- Connects two AA cells in series at one end of a toy's battery bay. The bay's two ends are alike, turned half round.
- Datum: the bay's floor, at mid height. Places are (distance from the floor, offset) in mm.
- Cell axes: (7.35, 0) and (19.3, 8.3). At one end a 5.4 mm coil spring is soldered on at (19.3, 10.1); at the other end it sits at (7.35, 0).
- Floor: 1.4 thick, with a slot 3.32 by 0.5 at offset 0.
- The bay is 6.2 wide at the floor, 14.7 wide from 4.15 up, and 31 wide from 12 up. The cover lies at 26.65.
- Another contact begins at the line (11.95, −8) to (16.15, −4.2) and runs from there to the cover. Never touch it.
- About 5 N from the spring; 0.45 A running, 1.2 A at stall.
- 200,000 a year.

A flat blank does the whole job: the end wall backs it, so it needs no bends. I stamp it from 0.5 mm DC01 strip, which fits the slot, and nickel plate it so that it solders and does not rust.

The outline is two pads joined by a diagonal. Each pad is large enough for a cell's tip or a soldered spring, so the same blank serves both ends of the bay. The neck between them is about 7.5 wide. At 1.2 A it drops less than a millivolt.

The diagonal edge also keeps 3 mm from the other contact.

A tail 3.4 wide goes through the floor. It is 0.08 wider than the slot and holds by that press. The top edge ends 0.3 under the cover, which shuts the contact in. All corners have a 0.3 radius for the punch and for fingers, but for two that lie on the floor. Right beside the tail such a radius would land on the slot's sharp ends: unless it was forced into the floor, the contact would stop up to 0.3 high, against the cover. So the blank has a notch on each side of the tail, 0.6 wide and 0.4 deep with a round end, which keeps the radius above the floor. Outside each notch 0.5 of flat shoulder is left to stand on the floor; the notches' outer corners are the two sharp ones.

CAD program (FreeCAD, mm):

```python
"""Bridge contact. x runs toward the cover, with the bay's floor at x = 3.85; y is the offset. The face at z = 0 looks at the cells."""

import FreeCAD as App
import Part
from FreeCAD import Vector

WALL = 1.5
PACK_Y = 32
BAY_FLOOR = 3.85
CONTACT_SHEET = 0.5
CONTACT_CORNER = 0.3
CONTACT_TAIL = 3.4
NOTCH_WIDTH, NOTCH_DEPTH = 0.6, 0.4  # beside the tail, so that the shoulders reach the floor


def contact_tail(floor, z):
    return [(floor, z + CONTACT_TAIL / 2), (floor - 3.4, z + CONTACT_TAIL / 2), (floor - 3.4, z - CONTACT_TAIL / 2), (floor, z - CONTACT_TAIL / 2)]


def notch(y):
    r = NOTCH_WIDTH / 2
    x = BAY_FLOOR + NOTCH_DEPTH - r
    a, b = Vector(BAY_FLOOR, y - r, 0), Vector(x, y - r, 0)
    c, d = Vector(x, y + r, 0), Vector(BAY_FLOOR, y + r, 0)
    wire = Part.Wire([
        Part.LineSegment(a, b).toShape(),
        Part.Arc(b, Vector(x + r, y, 0), c).toShape(),
        Part.LineSegment(c, d).toShape(),
        Part.LineSegment(d, a).toShape(),
    ])
    return Part.Face(wire).extrude(Vector(0, 0, CONTACT_SHEET))


CONTACT_TOP = PACK_Y - WALL - 0.3  # the cover shuts the contact in
BRIDGE_CONTACT = [(BAY_FLOOR, 3), *contact_tail(BAY_FLOOR, 0), (BAY_FLOOR, -3), (6, -4.4), (14, -4.4), (27.4, 4.4), (CONTACT_TOP, 4.4), (CONTACT_TOP, 13.6), (17, 13.6),
                  (17, 6.6), (8.4, 6.6)]
outline = [Vector(x, y, 0) for x, y in BRIDGE_CONTACT]

plate = Part.Face(Part.makePolygon(outline + outline[:1])).extrude(Vector(0, 0, CONTACT_SHEET))


def at_tail_root(p):
    return abs(p.x - BAY_FLOOR) < 1e-4 and abs(abs(p.y) - CONTACT_TAIL / 2) < 1e-4


# every corner but the tail's root, where the notches go
corners = [e for e in plate.Edges
           if abs(e.CenterOfMass.z - CONTACT_SHEET / 2) < 1e-4 and not at_tail_root(e.CenterOfMass)]
plate = plate.makeFillet(CONTACT_CORNER, corners)

for side in (1, -1):
    plate = plate.cut(notch(side * (CONTACT_TAIL + NOTCH_WIDTH) / 2))

result = plate.removeSplitter()
Part.show(result)
```
